A display's steel base needs a cover that looks like hewn rock. Origin on the floor; x rearward, y to the far side, z up, in mm.

- Frame: x −1,140 to 310, y −340 to 240, top at z 168.
- On it: a 9 mm plywood board, x −1,135 to −120, y −340 to 240, without its corner x < −835, y > −72. It carries a fitter's 1,000 N through your cover.
- Post at (0, −60) on a 180 × 200 plate. The cover goes down over the post's 200 mm square flange, which is centred at (0, −30), and may shift sideways below it.
- Standing through it: a box, 125 × 222 at (−1,072, 90), and a cradle, 115 × 160 at (−907, 25).
- Castors at x −1,050 and 215, y −316 and 295; wheels 80 mm high sweep a 78 mm radius.
- From outside, a shoe must reach the far castors' brakes, and a spanner the far anchor feet at x −900 and 0.

Stay within 1,800 × 900. Outdoors, 12 a year.

The cover is scenery, and the plywood does the carrying. Moulded foam suits that: light, weatherproof once painted, and one mould gives every copy the same facets.

It is 1,570 × 760 mm and hangs from z 192 to 62, which hides the frame but leaves cables and anchor feet free below. The inside is hollow with draft and rests on the rails at z 168. A recess takes the plywood, leaving 15 mm of foam above it. A shoe of 100 × 250 mm presses that with only 0.04 MPa.

The hollow's four upright corners are bevelled by 30 mm. Left square, the one at (327, −367), z 168, would come within 0.4 mm of the sloping outer facet, which foam will not fill soundly. The bevel leaves about 12 mm there, and still clears the frame by about 10 mm.

The post's window is 212 mm square, so the 200 mm flange passes with 6 mm all round while the cover is held 30 mm to the far side; below the flange it shifts back. Box and cradle get 3 to 5 mm a side.

On the far side two recesses, 315 and 380 mm long and open up to z 160, bare the brakes and anchor feet. Inside the near wall, two tapered pockets let the wheels swivel. The near edge has low arches and a crease, and a small block stands on top.

The part in build123d (millimetres):

```python
"""Rock slab."""

import math
from collections import defaultdict
from itertools import pairwise
from build123d import *
from build123d.topology import SkipClean

SCALE_RISE = 0.08  # of a scale's size
SLAB_X, SLAB_Y, SLAB_Z, SLAB_WALL = (-1200, 370), (-410, 350), (62, 192), 38
POST_Y = -60
FACET = 58


def shares(count, staggered=False):
    """Places from 0 to 1 across a row of scales; every other row is set over by half a scale."""
    return [0, *((j + 0.5) / count for j in range(count)), 1] if staggered else [j / count for j in range(count + 1)]


def laced(a, b):
    """Walks along two lines of (place, point); gives for each step the line that it is on, the edge, and the point opposite."""
    i = j = 0
    while i < len(a) - 1 or j < len(b) - 1:
        if j == len(b) - 1 or i < len(a) - 1 and a[i][0] + a[i + 1][0] <= b[j][0] + b[j + 1][0]:
            yield 0, i, b[j][1]
            i += 1
        else:
            yield 1, j, a[i][1]
            j += 1


def sheet(rings, pull=None, scaled=lambda k, u: True):
    """Facets over a run of sections. With pull, each diamond is a scale whose rear tip is raised along the mould's pull."""
    opposite, facets = defaultdict(list), []
    for k, pair in enumerate(pairwise(rings)):
        for line, j, point in laced(*pair):
            opposite[k + line, j].append(point)
    for (k, j), tips in opposite.items():
        (u, p), (v, q) = rings[k][j], rings[k][j + 1]
        if pull is not None and len(tips) == 2 and 0 < j < len(rings[k]) - 2 and scaled(k, (u + v) / 2):
            front, rear = tips
            lean = abs((q - p).cross(rear - front).normalized().dot(pull))
            tip = (p + q) * 0.27 + rear * 0.46 + pull * (SCALE_RISE * min((rear - front).length, 1.2 * (q - p).length) / max(lean, 0.33))
            facets += [(a, b, tip) for a, b in pairwise((front, p, rear, q, front))]
        else:
            facets += [(p, q, tip) for tip in tips]
    return facets


def closed(facets):
    shell = Shell([Face(Wire.make_polygon(corners)) for corners in facets])
    solid = Solid(shell)
    return solid if solid.volume > 0 else Solid(-shell)


def pocket(width, length, depth, draft=0.1):
    """A drafted cutter that stands on its narrow end at z = 0."""
    return Solid.make_loft([Pos(0, 0, z) * Wire.make_rect(width + 2 * draft * z, length + 2 * draft * z) for z in (0, depth)], ruled=True)


def rough(*seeds):
    """A fixed scatter from -1 to 1, which gives the rock its hewn facets."""
    return 2 * (math.sin(sum(seed * factor for seed, factor in zip(seeds, (12.9, 78.2, 37.7)))) * 4375.5 % 1) - 1


def slab_form():
    (x0, x1), (y0, y1), (z0, z1) = SLAB_X, SLAB_Y, SLAB_Z
    rings = []
    for k, (inset, z, scatter) in enumerate(((0, z0, 4), (9, z0 + 55, 4), (21, z1 - 20, 6), (50, z1, 9))):
        cut = 40 - inset / 3
        a, b, c, d = x0 + inset, x1 - inset, y0 + inset, y1 - inset
        corners = [Vector(p) for p in ((a + cut, c), (b - cut, c), (b, c + cut), (b, d - cut), (b - cut, d), (a + cut, d), (a, d - cut), (a, c + cut), (a + cut, c))]
        ring = []
        for side, (p, q) in enumerate(pairwise(corners)):
            count = max(round((q - p).length / (2 * FACET)), 1)
            for j, u in enumerate(shares(count, k % 2 and count > 1)[:-1]):
                out = (q - p).normalized().cross(Vector(0, 0, 1)) * (scatter * rough(k, side, j))
                ring.append((side + u, p + (q - p) * u + out + Vector(0, 0, z + (0 < k < 3) * 15 * rough(j, side, k))))
        rings.append(ring + [(8, ring[0][1])])
    return closed(sheet(rings) + [[p for _, p in rings[end][:-1]] for end in (0, -1)])


def carved(form, *cutters):
    """A sculpted form less its beds and windows."""
    with SkipClean():
        return max(form.cut(*cutters).solids(), key=lambda solid: solid.volume)


def lofted(rings):
    """A solid through rings of equally many corners."""
    return closed(sheet([list(enumerate(ring + ring[:1])) for ring in rings]) + [rings[0], rings[-1]])


RAIL_Z = (118, 168)
BEVEL = 30  # of the hollow's upright corners, which keeps them clear of the sloping outer facets
BOX_X = (-1135, -1010)
BOX_Y = (-21, 201)
CRADLE_X, CRADLE_WIDE, DRUM_AT = (-965, -850), 160, Pos(-925, 25, 362) * Rot(0, 24, 0)
SLAB_BLOCK, SLAB_CREASE = (Pos(-1015, -213, SLAB_Z[1]) * Rot(0, 0, -38), 62, 36, 30), -47  # the small block on top; x of the crease in the near face
SKIRT_ARCHES = [[(-800, 0), (-560, 13), (-420, 18), (-290, 0)], [(240, 0), (335, 26), (390, 34), (390, 0)]]  # x, and how far the near skirt's edge is raised
RECESSES, RECESS_Z = [(-1170, -855), (-45, 335)], 160  # in the far skirt, from x to x: a shoe reaches the brake pedals here, and a spanner the anchor feet
CASTOR_X = (-1050, 215)
CASTOR_Y = (-316, 295)
TREAD, TREAD_LINE = 9, [(-1135, -340), (-120, -340), (-120, 240), (-835, 240), (-835, -72), (-1135, -72)]  # the plywood under the slab's top, which a fitter stands on

(x0, x1), (y0, y1), (z0, z1), (block_at, *block) = SLAB_X, SLAB_Y, SLAB_Z, SLAB_BLOCK
hollow = lofted([[Vector(x, y, RAIL_Z[1] - deep) for x, y in ((a + BEVEL, c), (b - BEVEL, c), (b, c + BEVEL), (b, d - BEVEL), (b - BEVEL, d), (a + BEVEL, d), (a, d - BEVEL), (a, c + BEVEL))]
                 for deep in (0, 120) for inset in [SLAB_WALL + 5 - 0.08 * deep] for a, b, c, d in [(x0 + inset, x1 - inset, y0 + inset, y1 - inset)]])
outline = Wire.make_polygon(TREAD_LINE)
tread = lofted([[Vector(p) + Vector(0, 0, RAIL_Z[1] + z) for p in (min(outline.offset_2d(grown, Kind.INTERSECTION).vertices(), key=lambda v: (Vector(v) - Vector(c)).length) for c in TREAD_LINE)]
                for z, grown in ((-1, 3), (TREAD, 2))])
windows = [(0, POST_Y, 212, 212), (sum(BOX_X) / 2, sum(BOX_Y) / 2, BOX_X[1] - BOX_X[0] + 10, BOX_Y[1] - BOX_Y[0] + 8),
           (sum(CRADLE_X) / 2, DRUM_AT.position.Y, CRADLE_X[1] - CRADLE_X[0] + 6, CRADLE_WIDE + 6)]
sweeps = [Pos(x, CASTOR_Y[0], 96) * Rot(180, 0, 0) * pocket(110, 118, 40, 0.45) for x in CASTOR_X]  # room for the near wheels to swivel
recesses = [Pos((a + b) / 2, y1, RECESS_Z) * Rot(180, 0, 0) * pocket(b - a, 130, 110, 0.03) for a, b in RECESSES]
arches = [lofted([[Vector(x, y, z0 - 1 + rise) for x, rise in arch] for y in (y0 - 20, y0 + 55)]) for arch in SKIRT_ARCHES]
crease = lofted([[Vector(SLAB_CREASE + x, y0 + inset + y, z) for x, y in ((-14, -14), (14, -14), (0, 9))] for inset, z in ((0, z0 - 1), (21, z1 - 20), (52, z1 + 1))])
form = slab_form().fuse(block_at * Pos(0, 0, block[2]) * Rot(180, 0, 0) * pocket(*block[:2], block[2] + 1, 0.06))

result = carved(form, hollow, tread, *sweeps, *recesses, *arches, crease, *[Pos(x, y, RAIL_Z[1] - 5) * pocket(long, wide, 60, 0.03) for x, y, long, wide in windows])
```
